Eleven places in a circuit breaker's mechanism need a short pivot, guide or spring anchor standing out from one side of a steel part, and a single piece should serve them all, which makes 33,000 a year. It fits 5 mm holes in plates 3 and 4 mm thick, and in an 8 mm link that carries one on each side in the same hole. From the mounting face, indicator flags with a bore of 6.1 to 6.3 mm and a hub 9.1 mm long must turn freely and come off for service, light springs hook on at 9.9 mm (two of 0.7 mm wire with loops 6.2 mm inside, one of 0.5 mm wire with loops 5.4 mm inside), and the heaviest spring pulls sideways at 6.2 mm with about 180 N (5.3 N/mm × 34 mm).

At 33,000 a year one common stud pays for a header's tools, so it is cold headed from 23MnB4 wire. The knurl is rolled, the groove is cut afterwards, and the stud is zinc plated.

The knurled spigot measures 5.12 mm and is pressed into the 5 mm holes. It is 4 mm long, so two of them just meet inside the 8 mm link; in a 3 mm plate it stands 1 mm through.

The shank is 5.95 mm thick, on which the flags turn. The 6.2 mm loops would slip over an end of that size, but the 5.4 mm loop is 0.55 mm too small to pass it. Beyond the groove the stud is therefore headed to a thinner tip of 5.1 mm, which that loop clears by 0.3 mm. The tip still stands 0.55 mm above the groove's floor, more than half the thickness of a 0.7 wire, so the loops stay in; and the clip, a DIN 6799 4, is meant for shafts of 5 to 7 mm. The groove starts 9.5 mm from the face, which gives a 9.1 mm hub 0.4 of play. The groove is 4 mm in diameter and 0.75 wide, and takes either a retaining clip or a loop of 0.5 or 0.7 wire.

The heavy spring pulls inside the groove, so the thin neck carries none of it. At the spigot's root, 180 N × 6.2 mm / 12.3 mm³ gives 91 MPa.

The model, in CadQuery:

```python
"""Stud."""

import cadquery as cq

RUN = 0.05
KNURL = 0.12  # raised on a knurled seat

CRANK_T = 4
STUD_D, STUD_L, STUD_SPIGOT, STUD_GROOVE = 6, 13, 5, 9.5
STUD_CLIP, STUD_CLIP_W = 4, 0.75  # groove for a clip DIN 6799 4, or a spring's loop
STUD_TIP = 5.1  # beyond the groove, so that a loop 5.4 inside passes
LEAD = 0.3  # lead-in at both ends

stud = (
    cq.Workplane("XY", origin=(0, 0, -CRANK_T))
    .circle((STUD_SPIGOT + KNURL) / 2)
    .extrude(CRANK_T)
    .faces(">Z")
    .workplane()
    .circle((STUD_D - RUN) / 2)
    .extrude(STUD_GROOVE)
    .faces(">Z")
    .workplane()
    .circle(STUD_CLIP / 2)
    .extrude(STUD_CLIP_W)
    .faces(">Z")
    .workplane()
    .circle(STUD_TIP / 2)
    .extrude(STUD_L - STUD_GROOVE - STUD_CLIP_W)
    .faces("<Z or >Z")
    .edges()
    .chamfer(LEAD)
)

result = stud
```
